The middle finger of a sensor-carrying hand ends in a hard cover over its last link. Measure from the cover's near end, z to the tip, y down from its back.

- The shell before it ends at z −4.5, and the joint folds to 90°. That shell's back stop, 5.8 wide and 0.25 below the back, ends at z −2.25.
- The link inside is 9.6 wide up to z 8.3 and then narrower. A neck 5 wide leaves through the cover's end, and carries a visible nose from z 28.2.
- A rubber grip pad, 8 wide, fills the palm side up to z 26.1.
- A cross bar 5.6 × 2.5 at z 10, from y 4.3, joins cover and link.
- Sensor studs with necks 4 × 1.8 and heads 4.6 × 2.4 grip a lip 0.7 thick: one crosswise at z 2.5, two lengthwise at x ±1.9, z 13.5. Their contacts lie at y 1.3.
- A fingertip should look slender. Make 20,000 a year.

For a slender tip the cover tapers from 14.3 to about 10 mm across its shoulders, and its depth falls from 13 mm toward the end. The wall is 1.3 mm throughout, which puts the inside of the back right on the contacts at y 1.3.

The end is closed but for a notch 5.3 mm wide, open toward the palm. The link's neck slips into it with 0.15 mm a side as the cover goes on from the back. The palm side stays open for the grip pad.

At the near end the sides slant at 45° from 4.4 mm down, half of the right angle that the joint needs. One spur reaches z −2.25 and meets the stop of the shell before. The bar's windows are 0.04 mm undersize, for a light press. Black ABS, injection moulded with two slides, gives the hard, smooth face that the sensors lie on.

CAD program (CadQuery, mm):

```python
"""Long tip."""

import math
import cadquery as cq

DRAFT = 1
PLAY = 0.2
SKIN = 1.3  # wall of the segment shells
SEGMENT_FORM = (3.8, 7.3, 0.9, 2)
TIP_FORM = (3.2, 5.1, 0.5, 2)
FLARE, BLANK_DEPTH = 12, 17  # the sides lean out, and are cut to their outline from this depth
GAP = 4.5
TIPS = {"long": 28, "medium": 25, "short": 21}
TIP_DEPTH, TIP_END_DEPTH, TIP_WINDOW_AT = 13, 5.5, 10
WINDOW_L = 5.6
WINDOW_H = 2.5
KEYS = {"segment": (5.1, 9.6), "tip": (4.3, 8.4)}  # the gold keys in the windows: depth of their tops, half their length
KEY_GRIP = 0.04
HEEL = 4.4  # where a shell's end begins to slant
SPUR_W, SPUR_DROP, SPUR_R = 5.8, 0.25, 0.5  # under each strain sensor the spurs of two shells meet when the hinge is straight: its back stop
NOSE_NECK = 5
PAD_AT = 2.5
TIP_TOUCH_AT = 13.5
STUD_W = 1.8
STUD_L = 4
STUD_LIP = 0.7
STUD_BARB = 0.3
STUD_X = 1.9


def tan(degrees):
    return math.tan(math.radians(degrees))


def outline(corners):
    """A flat face through corners (u, v, radius)."""
    points = [c[:2] for c in corners]
    face = cq.Sketch().polygon([*points, points[0]])
    for u, v, radius in corners:
        if radius:
            face = face.vertices(cq.selectors.NearestToPointSelector((u, v, 0))).fillet(radius).reset()
    return face


def both_sides(corners):
    return [*corners, *[(-c[0], *c[1:]) for c in reversed(corners)]]


def across(sketch, width):
    """A sketch in y and z, drawn out to both sides."""
    return cq.Workplane("YZ").placeSketch(sketch).extrude(width / 2, both=True)


def shell_section(form, inset=0.0, depth=BLANK_DEPTH):
    """A flat back, two facets, round shoulders and flared sides."""
    crown, shoulder, drop, radius = form
    corners = [(crown, 0, 0), (shoulder, drop, radius - inset), (shoulder + (depth - drop) * tan(FLARE), depth, 0)]
    # the directions of the back, the facet, the side and the open end
    headings = [0, math.atan2(drop, shoulder - crown), math.radians(90 - FLARE), math.pi]
    inner = []
    for (x, y, r), a, b in zip(corners, headings, headings[1:]):
        reach, middle = inset / math.cos((b - a) / 2), (a + b) / 2
        inner.append((x - reach * math.sin(middle), y + reach * math.cos(middle), r))
    return outline(both_sides(inner))


def tip_body(length, inset=0.0):
    """The outside of a fingertip shell or, with an inset, the room within. It tapers, is closed at the tip and runs past the near end."""
    near = shell_section(SEGMENT_FORM, inset).moved(cq.Location(cq.Vector(0, 0, -2)))
    far = shell_section(TIP_FORM, inset).moved(cq.Location(cq.Vector(0, 0, length + 1)))
    end = cq.Plane(origin=(0, 0, length - 0.3 - inset), xDir=(1, 0, 0), normal=(0, -tan(3), 1))
    body = (
        cq.Workplane()
        .placeSketch(near, far)
        .loft(ruled=True)
        .cut(cq.Workplane(end).rect(60, 60).extrude(10))
    )
    if not inset:
        body = body.faces(">Z").edges("not >Y").fillet(1.2)
    return body


def key_way(kind, at):
    """The way of a gold key: through the two windows in a shell's sides, and through its link."""
    top = KEYS[kind][0]
    return cq.Workplane().box(60, WINDOW_H - KEY_GRIP, WINDOW_L - KEY_GRIP).translate((0, top + WINDOW_H / 2, at))


def stud_slots(grow, y0, y1):
    """The sensors' studs on the shell's back: one across it for the electrode, and two along it for the touch patch."""
    size = (STUD_L + 2 * grow, STUD_W + 2 * grow)
    return (
        cq.Workplane("XZ", origin=(0, y0, 0))
        .pushPoints([(0, PAD_AT)])
        .slot2D(*size)
        .pushPoints([(-STUD_X, TIP_TOUCH_AT), (STUD_X, TIP_TOUCH_AT)])
        .slot2D(*size, 90)
        .extrude(y0 - y1)
    )


def spur(at, tip):
    root = at + math.copysign(0.5, at - tip)
    return across(outline([(0, root, 0), (0, at, 0), (SPUR_DROP, tip, SPUR_R), (SKIN, tip, 0), (SKIN, root, 0)]), SPUR_W)


def nose_notch(length):
    """It widens with depth, by 2 degrees on each side."""
    depth = BLANK_DEPTH - SKIN
    long, wide, grow = 5, NOSE_NECK + 0.3, 2 * depth * tan(2)
    return (
        cq.Workplane("ZX", origin=(0, SKIN, length - 0.5))
        .rect(long, wide)
        .workplane(offset=depth)
        .rect(long + grow, wide + grow)
        .loft(ruled=True)
    )


def tip_side(size):
    """A fingertip shell's outline from the side."""
    length, lean = TIPS[size], HEEL * tan(DRAFT)
    return [(-1, -tan(DRAFT), 0), (HEEL, lean, 3), (TIP_DEPTH, lean + TIP_DEPTH - HEEL, 3), (TIP_DEPTH - 2.5, length - 5, 10), (TIP_END_DEPTH, length + 1, 0), (-1, length + 1, 0)]


size = "long"

length = TIPS[size]
result = (
    tip_body(length)
    .cut(tip_body(length, SKIN))
    .intersect(across(outline(tip_side(size)), 30))
    .union(spur(0, -GAP / 2))
    .cut(key_way("tip", TIP_WINDOW_AT))
    .cut(nose_notch(length))
    .cut(stud_slots(0, -1, STUD_LIP))
    # Each is widened from within, for the stud's head.
    .cut(stud_slots(STUD_BARB + PLAY, STUD_LIP, SKIN + 0.3))
)
```
